Where the housing of a robot's turning arm is screwed down metal to metal on the deck, this seal keeps water out to IP67, and it must survive being parted for service. The housing is open below: the edge of its room is a 110 mm circle about the turret's axis, cut by a flat 49 mm in front of the axis, with corners of 12 mm radius. Along that edge the deck has a groove 1.3 mm deep, from 1.4 mm inside the edge to 2.2 mm outside it; 60 robots a year take one each.

The metal faces meet, so the groove alone decides how far the seal is squeezed. A soft closed-cell EPDM foam suits that: a 2 mm sheet pressed to 1.3 mm is squeezed by 35%, and needs little force from the housing's screws.

The band follows the edge of the room as one closed ring, so there is no joint to leak. It reaches 2 mm outside the edge, where the housing presses on it, and 1.2 mm inside. That makes it 3.2 mm wide, with 0.2 mm free on each side of the groove, so it drops in without being stretched.

A self-adhesive back holds it in the deck when the housing is lifted off. At 60 a year a cutting die isn't worth its price, so the ring is cut from sheet by laser.

The part in build123d (millimetres):

```python
"""Turret gasket."""

from build123d import *

CUT = Mode.SUBTRACT
GASKET_T = 2
GASKET_IN = 1.2
GASKET_OUT = 2
TURRET_ROOM = 110
TURRET_FLAT = -49


def panel(w, h, r=0, at=((0, 0),), bevel=0):
    with BuildSketch() as sketch:
        with Locations(*at):
            RectangleRounded(w, h, r) if r else Rectangle(w, h)
        if bevel:
            chamfer(sketch.vertices(), bevel)
    return sketch.sketch


def rim_band(room, play=0):
    """A gasket along the edge of a room; with play, its groove."""
    with BuildSketch() as sketch:
        add(offset(room, GASKET_OUT + play, mode=Mode.PRIVATE))
        add(offset(room, -GASKET_IN - play, mode=Mode.PRIVATE), mode=CUT)
    return sketch.sketch


def pad(sketch, start, end, along="z", mode=Mode.ADD):
    """Extrudes a sketch, drawn in the two other coordinates, from start to end."""
    plane = {"x": Plane.YZ.offset(start), "y": Plane.XZ.offset(-end), "z": Plane.XY.offset(start)}[along]
    extrude(plane * sketch, end - start, dir=plane.z_dir, mode=mode)


def turret_room(play=0):
    with BuildSketch() as room:
        Circle(TURRET_ROOM / 2 - play)
        add(panel(TURRET_ROOM, 20, at=[(0, TURRET_FLAT + play - 10)]), mode=CUT)
        fillet(room.vertices().group_by(Axis.Y)[0], 12)
    return room.sketch


room = turret_room()

with BuildPart() as foam:
    pad(rim_band(room), 0, GASKET_T)

result = foam.part
```
